- Fixed axle on which a carrier's driven wheel turns, so that the gearbox shaft inside it carries no wheel load.
- Datum: the gearbox's output face; distances run outwards.
- Gearbox: pilot 50 × 3, four M5 threads on a 70 circle, at 45° to the upright. It hangs in the bore of the suspension block.
- Block: bore 82, face at 3; four M6 threads at ±45 along and ±17 up from the axis.
- Wheel: two ball bearings 40 × 62 × 12 side by side, from 23 to 47. The wheel must slide off by hand with its bearings. Its inner face is at 15.
- A turning drive hub, 26 across, reaches in to 13.5. Its flange starts at 55.5.
- Load: 2,000 N across the axis at 35.
- Greased bearings, floor dust. 300 a year.

Strength doesn't size this axle; the drive hub does. Its 26 mm needs a 28 mm bore, which leaves a 6 mm wall under the 40 mm bearing seat. At the flange, 2,000 N × 26 mm on a 46/28 section gives only 6 MPa.

C45 is turned from both ends. A recess of 50 centres the gearbox and an outer pilot of 82 centres the axle in the block, so the axle lines up all three. The flange is 110 across and 6 thick. It ends at 9, which leaves 6 mm to the wheel for low screw heads.

A 46 mm shoulder stops the inner bearing at 23. The seat is turned to g6 at Ra 0.8, so the bearings slide off by hand, and a circlip groove at 47 keeps them on. The axle ends at 52, clear of the drive flange by 3.5. Screw holes are drilled in a jig, and the part is blackened.

CAD program (CadQuery, mm):

```python
"""Stub axle. Carries the wheel's bearings, so that the reducer's shaft gives torque only."""

import cadquery as cq

CLEAR = {3: 3.4, 4: 4.5, 5: 5.5, 6: 6.6, 8: 9}
TRACK = 470
BEARING = (40, 62, 12)  # 6908
AXLE_SEAT_D = BEARING[0] - 0.017
CIRCLIP = (37.5, 1.75, 4.4, 6)  # DIN 471 for a shaft of 40: groove, thickness, width of the band and of the lugs
MOTOR_PCD = 70
MOTOR_PILOT = 50
REDUCER_X = 200
STUB_FLANGE_D, STUB_FLANGE_T, STUB_PILOT, STUB_SHOULDER, STUB_BORE, STUB_L = 110, 6, 3, 46, 28, 52
STUB_SCREW = (45, 17)
BLOCK_BORE = 82
BEARING_X = TRACK / 2 - BEARING[2]


def stub_outline():
    """(radius, z) from the reducer's face outward."""
    pilot, flange, seat, top = BLOCK_BORE / 2 - 0.02, STUB_FLANGE_D / 2, AXLE_SEAT_D / 2, STUB_PILOT + STUB_FLANGE_T
    shoulder = BEARING_X - REDUCER_X
    groove = shoulder + 2 * BEARING[2]
    groove_end = groove + CIRCLIP[1] + 0.1
    return [
        (pilot - 0.5, 0), (pilot, 0.5), (pilot, STUB_PILOT),
        (flange, STUB_PILOT), (flange, top - 0.5), (flange - 0.5, top),
        (STUB_SHOULDER / 2, top), (STUB_SHOULDER / 2, shoulder), (seat, shoulder),
        (seat, groove), (CIRCLIP[0] / 2, groove), (CIRCLIP[0] / 2, groove_end), (seat, groove_end),
        (seat, STUB_L - 0.8), (seat - 0.8, STUB_L),
    ]


bore_outline = [
    (STUB_BORE / 2, STUB_L), (STUB_BORE / 2, 3.5),
    (MOTOR_PILOT / 2 + 0.02, 3.5), (MOTOR_PILOT / 2 + 0.02, 0.5), (MOTOR_PILOT / 2 + 0.52, 0),
]
top = STUB_PILOT + STUB_FLANGE_T

result = (
    cq.Workplane("XZ")
    .polyline(stub_outline() + bore_outline)
    .close()
    .revolve(360, (0, 0, 0), (0, 1, 0))
    .copyWorkplane(cq.Workplane("XY", origin=(0, 0, top)))
    .polarArray(MOTOR_PCD / 2, 45, 360, 4)
    .hole(CLEAR[5], top)
    .copyWorkplane(cq.Workplane("XY", origin=(0, 0, top)))
    .rarray(2 * STUB_SCREW[0], 2 * STUB_SCREW[1], 2, 2)
    .hole(CLEAR[6], STUB_FLANGE_T)
)
```
